On a robot vehicle's front suspension, two swinging legs are joined by one cross member. In its middle it carries the bearing tube about which the axle rolls. All sizes are from the member's centre.

What it has to do:
- hold a bearing tube, 29.8 mm outside and 56.3 mm long, centred and pointing along the vehicle;
- take two legs, each 25 mm wide and 40 mm high, on its rear face at 50.5 mm to either side;
- offer a flat end on each side for a stop plate;
- pass a pull of 2.4 kN from the bearing tube to the legs;
- stay clear of the axle beam, whose rear face is 40.5 mm ahead and rolls by 4 degrees each way.

It is exposed to road spray. We need 200 a year.

A 30 mm hole has to go through the front and rear walls for the bearing tube. In a 40 mm square tube it leaves 5 mm above and below, and 40 mm also matches the height of the legs. I use 40 × 40 × 2 mm S235, which welds to all its neighbours.

Half the pull at each leg gives 1200 N × 50.5 mm = 61 N·m at the middle, just where the hole is. The top and bottom walls and what remains of the pierced ones have about 1500 mm³, so the stress is about 40 MPa, without counting the welded-in tube.

The length is 126 mm, which ends flush with the outer sides of the legs and gives the stop plates a square seat. Half the section reaches 20 mm forward and leaves 20.5 mm to the axle beam. Sawing and one bored hole make the part.

The part in FreeCAD (millimetres):

```python
"""Arm cross tube."""

import FreeCAD as App
import Part
from FreeCAD import Vector

X, Y = Vector(1, 0, 0), Vector(0, 1, 0)
TUBE = 25
TUBE_R = 2
CHEEK_Y = 72.5
ARM_H = 40
ARM_WALL = 2
LONG_SPAN = 44
ARM_Y = CHEEK_Y - LONG_SPAN / 2
ROLL_HOLE = 30
ARM_CROSS_HALF = ARM_Y + TUBE / 2


def box_along_x(half, w, h):
    return Part.makeBox(2 * half, w, h, Vector(-half, -w / 2, -h / 2))


def roll_beam(half):
    outer = box_along_x(half, ARM_H, ARM_H)
    corners = [e for e in outer.Edges if e.BoundBox.XLength > half]
    outer = outer.makeFillet(TUBE_R, corners)
    inner = box_along_x(half + 1, ARM_H - 2 * ARM_WALL, ARM_H - 2 * ARM_WALL)
    tube = outer.cut(inner)
    hole = Part.makeCylinder(ROLL_HOLE / 2, 2 * ARM_H, Y * -ARM_H, Y)
    return tube.cut(hole)


result = roll_beam(ARM_CROSS_HALF)
Part.show(result)
```
